- Four of these carry the upper half of a serving robot across an open slot, through which a laser scanner looks out.
- Lower plate: aluminium, 4.76 thick, with a 12.2 mm hole.
- Upper plate: steel, 6.35 thick, with a 12.2 mm hole, 62.65 mm above the lower one. The posts locate both plates.
- A plastic cover surrounds the post from 5 to 9.5 mm above the lower plate; its hole is 20.8 mm at the narrowest.
- The scanner stands 89 mm from the front posts; whatever they hide is lost to it.
- Load: up to 400 N down and 30 N sideways on each.
- Visible in the dining room, and wiped with damp cloths.
- 6,000 a year.

The post should be thin for the scanner, yet offer each plate a firm shoulder. At 19.05 mm, a stock bar size, it hides about 12° of view from 89 mm away. Its shoulders stand some 3 mm outside the 12.2 holes, and it passes the cover with 0.9 mm to spare.

Each end has a 12 mm spigot, 4 long, which locates its plate, and an M8 thread 18 deep. The load itself is trifling: 400 N on the lower shoulder's 127 mm² is 3 MPa.

It is turned from free-cutting steel, which suits 6,000 a year with two threads in each. A round bar cannot be held against tightening, so two flats 16 apart are milled on the lowest 7 mm. The cover's collar, which rises to 9.5, hides them. Paint covers what the guests see.

The model, in build123d:

```python
"""Slot post."""

import math
from build123d import *

HEAVY_PLATE = 6.35
TAP_DRILL = {3: 2.5, 4: 3.3, 5: 4.2, 6: 5, 8: 6.8}
DRILL_POINT = 140
LEAD_IN = 0.5
SPIGOT = {6: 10, 8: 12}
SPIGOT_L = 4
POST_D = 19.05
DECK_TOP = 195
UPPER_TOP = 264
UPPER_Z = UPPER_TOP - HEAVY_PLATE
POST_FLATS = 16
POST_FLATS_L = 7
END_THREAD = {5: (15, 18), 6: (15, 19), 8: (18, 23)}  # depths of thread and drill in blind holes
UP = (Align.CENTER, Align.CENTER, Align.MIN)
BELOW = Rot(180, 0, 0)


def outline(*points):
    """A flat shape through (x, y) corners; a third number rounds that corner."""
    with BuildSketch() as shape:
        Polygon(*[p[:2] for p in points], align=None)
        for x, y, radius in (p for p in points if len(p) > 2):
            fillet(shape.vertices().sort_by_distance((x, y, 0))[0], radius)
    return shape.sketch


def turned(*points):
    """A solid of revolution about Z through (r, z) corners."""
    with BuildPart() as solid:
        with BuildSketch(Plane.XZ):
            add(outline(*points))
        revolve(axis=Axis.Z)
    return solid.part


def end_thread(size, depths=None):
    """A blind tapped hole that goes down from z = 0, with its lead-in and the drill's point."""
    thread, depth = depths or END_THREAD[size]
    core = TAP_DRILL[size] / 2
    point = core / math.tan(math.radians(DRILL_POINT / 2))
    return turned((0, 0), (size / 2 + LEAD_IN, 0), (size / 2, -LEAD_IN), (size / 2, -thread), (core, -thread), (core, -depth), (0, -depth - point))


def set_at(places, shape, mode=Mode.ADD):
    """Adds a shape to the part in hand at each place, or cuts it away there."""
    with Locations(*places):
        add(shape, mode=mode)


def spigoted(d, length, spigot, reach, flat_top=False):
    """A round between two shoulders, with a spigot beyond each, or beyond the lower one only."""
    shoulder = [(d / 2 - LEAD_IN, 0), (d / 2, -LEAD_IN)]
    end = [(0, reach), (spigot / 2 - LEAD_IN, reach), (spigot / 2, reach - LEAD_IN), (spigot / 2, 0), *shoulder]
    return turned(*[(r, -z) for r, z in end], *[(r, length + z) for r, z in reversed([(0, 0), *shoulder] if flat_top else end)])


def tapped_post(d, length, thread, flat_top=False):
    with BuildPart() as post:
        add(spigoted(d, length, SPIGOT[thread], SPIGOT_L, flat_top))
        set_at([Pos(0, 0, length if flat_top else length + SPIGOT_L), Pos(0, 0, -SPIGOT_L) * BELOW], end_thread(thread), Mode.SUBTRACT)
    return post.part


with BuildPart() as post:
    add(tapped_post(POST_D, UPPER_Z - DECK_TOP, 8))
    with GridLocations(POST_FLATS + POST_D, 0, 2, 1):  # spanner flats, hidden by the plastic cover's collar
        Box(POST_D, POST_D, POST_FLATS_L, align=UP, mode=Mode.SUBTRACT)

result = post.part
```
